The last piece of a bottle-top dispenser's spout: liquid leaves it straight down into a vessel. Depths count from a shoulder inside the arm's sleeve, 263 mm above the bench.
- The sleeve steadies the piece. Its bore widens from 6.2 mm at the shoulder to 6.4 mm at its mouth, 9.5 mm down.
- A soft tube, 4 mm outside and 2.5 mm bore, comes down the middle and ends at 8 mm. The joint to it must hold and seal with no further part.
- Vessels up to 200 mm high pass underneath.
- 10 mL in 8 s, in a narrow stream, with no drip between doses.
- If the mouth clogs, pressure can reach 2.4 bar.
- Reagents: water, ethanol, salt solutions, dilute acids and bases, at 10 to 40 °C.
- Annual quantity 3,000.

I let the tip seal by its own grip on the tube. Its socket opens at 4.3 mm, so the tube finds its way in, then narrows from 3.9 to 3.7 mm and squeezes it. A ledge at 8 mm stops the tube. A clogged mouth pushes with only 0.24 N/mm² × 12.6 mm² = 3 N.

FEP resists all the reagents and can be moulded. The outside is widest, 6.5 mm, at the sleeve's mouth and tapers both ways from there, so the mould can part on that line. In the sleeve it is 0.08 mm oversize, a light fit that only steadies it.

Below the socket the bore tapers from 3 to 1.3 mm. At 1.25 mL/s the stream leaves at 1.25 / 1.33 = 0.94 m/s. The outer end is just 3 mm across, which leaves a drop little rim to cling to; freedom from drips is still to be tested.

At 36.5 mm long, the tip clears the tallest vessel by 26.5 mm.

The model, in build123d:

```python
"""Tip. It wedges on the tube, which seals and holds it; the arm's sleeve steadies it.

z = 0 is its top, at the sleeve's shoulder, and z points up. Only SLEEVE_END and TIP_TOP count from the tube's axis in the arm, 12 mm higher.
"""

from build123d import *

TUBE_D = 4
SLEEVE_END = -21.5
TIP_TOP, TIP_L, TIP_D, TIP_SOCKET = -12, 36.5, 6.5, 8
PRESS, TUBE_PRESS = 0.08, 0.3  # interference on the soft tube: 2 mm down the socket, and at the ledge


def turned(*profile):
    """A solid of revolution about z."""
    with BuildPart() as p:
        with BuildSketch(Plane.XZ):
            Polygon(*profile, align=None)
        revolve(axis=Axis.Z)
    return p.part


grip = (TUBE_D - PRESS) / 2

result = turned((0.65, -TIP_L), (1.5, -TIP_L), (TIP_D / 2 - 0.1, -15), (TIP_D / 2, SLEEVE_END - TIP_TOP), (TIP_D / 2 - 0.1, 0),
              (grip + 0.2, 0), (grip, -2), ((TUBE_D - TUBE_PRESS) / 2, -TIP_SOCKET), (1.5, -TIP_SOCKET))
```
